A steel bearing cartridge sits in a bore in an aluminium wrist casting, and this piece must keep it there. Datum: the cartridge's axis and the casting's wall.

The cartridge has a collar of 41 mm outside and 32 mm inside diameter. It stands 0.06 mm proud of the wall and is the only place to clamp. A gear's hub, 16.5 mm across, turns in the middle. On some cartridges the gear's teeth, 40 mm across, begin only 7 mm from the wall.

The casting has solid metal for threads 27 mm from the axis, at 77° to either side of a reference line. The pinion in the cartridge pushes outward with up to 3.4 kN, and the load reverses. It all runs in oil. Two go into each robot, so plan for 4,000 a year.

The gear's teeth limit the thickness. A 6 mm plate on a collar 0.06 mm proud ends 0.94 mm short of them.

It is a 41 mm disc, as wide as the collar, with two ears for M5 screws where the casting has metal. A 26 mm hole clears the turning hub by 4.75 mm all round. The screw heads are 8.5 mm wide and stand 27 mm out, so they pass the gear's tips by 2.7 mm.

Each screw, tightened to 5 N·m in the aluminium, pulls with about 5 kN. Because the collar is proud, the cartridge takes the pair's 10 kN first. At about half that pull the plate has bent so far that the ears' tips close the 0.06 mm and meet the wall, which ends up with about 1.2 kN from each. The cartridge keeps 7.6 kN, against a thrust of 3.4 kN.

The plate bends over the collar's edge and is weakest beside the 26 mm hole, where 15 × 6 mm is left. There 5 kN × 6.5 mm alone would give 360 MPa, just too much even for S355. The wall's 1.2 kN at the ear's tip, 12 mm out from that edge, takes 14 of the 32.5 N·m away, and leaves about 200 MPa. Mild steel of 235 MPa would yield if the collar stood 0.08 mm proud, so the plate is S355. A flat outline with three holes is simply cut by laser.

The model, in CadQuery:

```python
"""Cartridge retainer."""

import math
import cadquery as cq

CLEAR = {3: 3.4, 4: 4.5, 5: 5.5, 6: 6.6, 8: 9, 16: 18}


def polar(radius, angle, about=(0, 0)):
    return about[0] + radius * math.cos(math.radians(angle)), about[1] + radius * math.sin(math.radians(angle))


COLLAR_D = 41
COLLAR_R = COLLAR_D / 2
LUG_R = 5.5
LUG_REACH = 27
LUG_ANGLE = 77
THICKNESS = 6
RETAINER_LUGS = [polar(LUG_REACH, a) for a in (-LUG_ANGLE, LUG_ANGLE)]

# The straight sides touch the collar and the lugs at this angle either side of each lug's centre line
lean = math.degrees(math.acos((COLLAR_R - LUG_R) / LUG_REACH))
right, left = LUG_ANGLE - lean, LUG_ANGLE + lean
lower, upper = RETAINER_LUGS

result = (
    cq.Workplane("XY")
    .moveTo(*polar(COLLAR_R, -right))
    .threePointArc((COLLAR_R, 0), polar(COLLAR_R, right))
    .lineTo(*polar(LUG_R, right, upper))
    .threePointArc(polar(LUG_R, LUG_ANGLE, upper), polar(LUG_R, left, upper))
    .lineTo(*polar(COLLAR_R, left))
    .threePointArc((-COLLAR_R, 0), polar(COLLAR_R, -left))
    .lineTo(*polar(LUG_R, -left, lower))
    .threePointArc(polar(LUG_R, -LUG_ANGLE, lower), polar(LUG_R, -right, lower))
    .close()
    .extrude(THICKNESS)
    .cut(cq.Workplane("XY").circle(26 / 2).extrude(THICKNESS))
    .cut(cq.Workplane("XY").pushPoints(RETAINER_LUGS).circle(CLEAR[5] / 2).extrude(THICKNESS))
)
```
